Design the rigid half of a calf fastening for a powered leg exoskeleton. It sits on the link outside the leg, reaches round behind the calf, and pushes the shin forward when the knee drive straightens the leg.

- Link: a flat face 26 mm wide, with two M5 screws on its centreline, 30 mm apart along the leg.
- Knee drive: up to 25 N m. The cuff's middle is at least 216 mm below the knee.
- Calves from 320 to 440 mm round, over a 5 mm soft lining.
- A 38 mm strap closes the front. It is held by two 3 mm rivets, 22 mm apart, near the link, and sticks to hook tape on the cuff's far outer side.
- The far side passes the other leg at every step, so keep it slim there.
- Indoor use, bare skin or trousers. Four a year.

At stall the knee pushes with 25 / 0.216 = 116 N. It acts at the back of the curve, 61 mm off the link, and bends the cuff at its root.

I make the cuff 64 mm wide, of 1.5 mm sheet. Across the two rivet holes that leaves 57.6 mm: about 325 MPa if the strap gives no help. 6061-T6 would yield; 7075-T6 holds to about 460. It can still be rolled, since an inner radius of 60 mm stretches it by only 1.2%.

The blank is laser-cut with all its holes, then rolled: a flat on the link, half a circle, and an 18 mm flat at the far end that starts the hook tape's seat. With the lining in, the half circle is 110 mm across. The smallest calf, about 102 mm across, leaves 8 mm free in it. Larger calves fill it toward the open front, where the strap adjusts.

From the back of the calf round to the far side it narrows to 46 mm. The end corners have 5 mm radii.

The part in build123d (millimetres):

```python
"""Calf cuff. X runs back from the cuff's front edge, which lies 15 mm ahead of the link's centreline.
Y runs along the leg from the cuff's middle, and Z from the link's face toward the leg."""

from math import cos, pi
from types import SimpleNamespace as Sizes
from build123d import *

CLEAR = {3: 3.4, 4: 4.5, 5: 5.5, 6: 6.6}  # clearance holes
SLIDE_PLAY = 0.2  # bars are milled to this fit in their tubes, whose walls take the torque
HIP = Sizes(name="Hip", width=80, depth=55, motor=57, flange=6, end_cover=64, bolt=6, bolt_length=70, bolt_circle=94,
            bore=15, key=5, key_length=50, seat_depth=3, keyway=2.3, pilot=38, sleeve=25, bearing=37, proud=2,
            rotor_shaft=8, rotor_bearing=22, plate=5, plate_u=215, rim=2, window=(20, 56), disc=60, disc_t=3, hub=5, boss=41, lobe=55, stop=68, stop_t=6, stop_ear=13, stop_hole=6, way=1, tie=(-30, 58),
            thread=12, washer=(13, 24, 2.5), nut=(18, 6), range=(-25, 120), torque=34, stall=41, grams=2400,
            bought="Brushless DC motor BLHM450K-200FR 24 V 50 W with hollow-shaft gearbox 200:1")
KNEE = Sizes(name="Knee", width=60, depth=48, motor=42, flange=5, end_cover=50, bolt=5, bolt_length=65, bolt_circle=70,
             bore=12, key=4, key_length=45, seat_depth=2.5, keyway=1.8, pilot=34, sleeve=20, bearing=32, proud=1,
             rotor_shaft=6, rotor_bearing=15, plate=5, plate_u=200, rim=3, window=(20, 42), disc=45, disc_t=1.5, hub=4.5, boss=27, lobe=43, stop=54, stop_t=5, stop_ear=10, stop_hole=CLEAR[5], way=-1, tie=(-22, 54),
             thread=10, washer=(10.5, 20, 2), nut=(16, 5), range=(0, 120), torque=17, stall=25, grams=1300,
             bought="Brushless DC motor BLHM230K-200FR 24 V 30 W with hollow-shaft gearbox 200:1")
SHAFT_TIP = 1.5
BRACKET_RISE = 13
for drive in (HIP, KNEE):
    drive.scale = drive.width / 80
    drive.case_u = drive.plate_u + drive.plate
    drive.face_u = drive.case_u + drive.depth
    drive.hub_u = drive.face_u + drive.proud
    drive.flange_u = drive.hub_u + drive.hub
    drive.head_u = drive.flange_u + drive.disc_t
    drive.tip_u = drive.plate_u - BRACKET_RISE + 0.5
    drive.stub = drive.plate_u - drive.nut[1] - SHAFT_TIP - drive.tip_u
    drive.bolt_at = drive.bolt_circle / 2 * cos(pi / 4)
TUBE_WALL = 2
THIGH_TUBE = Sizes(width=35, depth=15, top=228, end=388, screws=(235, 265))
THIGH_BAR = Sizes(width=THIGH_TUBE.width - 2 * TUBE_WALL - SLIDE_PLAY, top=116, end=291, rows=[(175, 12)], screw=5, lap=(134, 148), dowels=(123, 159), u=KNEE.plate_u)
TENON_SCREWS = [(x, s) for x in (-8, 8) for s in (358, 381)]
SHANK_TUBE = Sizes(width=30, depth=25, top=223, end=318, screws=(231, 261))
SHANK_BAR = Sizes(width=SHANK_TUBE.width - 2 * TUBE_WALL - SLIDE_PLAY, top=110, end=267, rows=[(116, 7), (201, 7)], screw=5, lap=(156, 176), dowels=(), u=205)
SHELL_T = 1.5
SHELL_LAP = 18
BRACE = Sizes(t=2.5, width=115, far=42, taper=(80, 110), middle=332.5, tube=THIGH_TUBE, u=THIGH_BAR.u - TUBE_WALL, seat=6, way=1, roll=34, r=80, strap=38)
CUFF = Sizes(t=SHELL_T, width=64, far=46, taper=(90, 180), middle=246, tube=SHANK_TUBE, u=SHANK_BAR.u - TUBE_WALL, seat=0, way=-1, roll=25, r=60, strap=38)
RIVET_D = 3
RIVET_PITCH = 22
STRAP_FLAT = 12


def strip_section(steps, t):
    """The edge of a strip that starts along X: a number is a flat, (angle, inner radius) a bend, upward if positive."""
    with BuildSketch(Plane.XZ) as section:
        with BuildLine():
            low, way = Vector(0, 0), Vector(1, 0)
            Line(low, (0, t))
            for step in steps:
                up = way.rotate(Axis.Z, 90)
                if isinstance(step, tuple):
                    angle, r = step
                    centre = low + up * (r + t if angle > 0 else -r)
                    for start in (low, low + up * t):
                        ThreePointArc(*[centre + (start - centre).rotate(Axis.Z, angle * k) for k in (0, 0.5, 1)])
                    low, way = centre + (low - centre).rotate(Axis.Z, angle), way.rotate(Axis.Z, angle)
                else:
                    for start in (low, low + up * t):
                        Line(start, start + way * step)
                    low += way * step
            Line(low, low + way.rotate(Axis.Z, 90) * t)
        make_face()
    return section.sketch


RIVETS_Y = (-RIVET_PITCH / 2, RIVET_PITCH / 2)


def shell_steps(cuff):
    return [cuff.tube.width / 2 + cuff.roll, (180, cuff.r), SHELL_LAP]


def rivets(cuff):
    return [(cuff.roll - STRAP_FLAT / 2, y) for y in RIVETS_Y]


def round_the_roll(r, angle):
    """The outer face of a roll of radius r that starts at the origin, so many degrees on."""
    return Pos(0, 0, r) * Rot(0, -angle, 0) * Pos(0, 0, -r)


def half_width(cuff, angle):
    return (cuff.width + (cuff.far - cuff.width) * (angle - cuff.taper[0]) / (cuff.taper[1] - cuff.taper[0])) / 2


def taper(cuff, r, margin=0):
    """What is cut from both edges of the far side of a shell or pad."""
    start, cuts = Pos(cuff.tube.width / 2 + cuff.roll, 0), []
    for side in (-1, 1):
        sections = [start * round_the_roll(r, angle) * Pos(0, side * (half_width(cuff, angle) - margin + cuff.width / 2), 2) * Wire.make_rect(cuff.width, 10, Plane.YZ) for angle in range(cuff.taper[0] - 10, cuff.taper[1] + 1, 10)]
        beyond = start * round_the_roll(r, cuff.taper[1]) * Pos(0, side * ((cuff.far + cuff.width) / 2 - margin) - cuff.width / 2, -3)
        cuts += [Solid.make_loft(sections), beyond * Solid.make_box(2 * r, cuff.width, r)]
    return cuts


BRACE.screws = [(x, side * (s - BRACE.middle)) for x, s in TENON_SCREWS for side in (-1, 1)]
CUFF.screws = [(0, s - CUFF.middle) for s in SHANK_TUBE.screws]
BRACE.screw, CUFF.screw = 4, SHANK_BAR.screw
cuff = CUFF

with BuildPart() as shell:
    extrude(strip_section(shell_steps(cuff), cuff.t), cuff.width / 2, both=True)
    for cut in taper(cuff, cuff.r + cuff.t):
        add(cut, mode=Mode.SUBTRACT)
    ends = shell.edges().filter_by(Axis.Z)
    fillet(ends.group_by(Axis.X)[0] + ends.group_by(Axis.Z)[-1].group_by(Axis.X)[0], 5)
    with Locations((cuff.tube.width / 2, 0)):
        with Locations(*cuff.screws):
            Hole(CLEAR[cuff.screw] / 2, cuff.t)
        with Locations(*rivets(cuff)):
            Hole(RIVET_D / 2 + 0.1, cuff.t)

result = shell.part
```
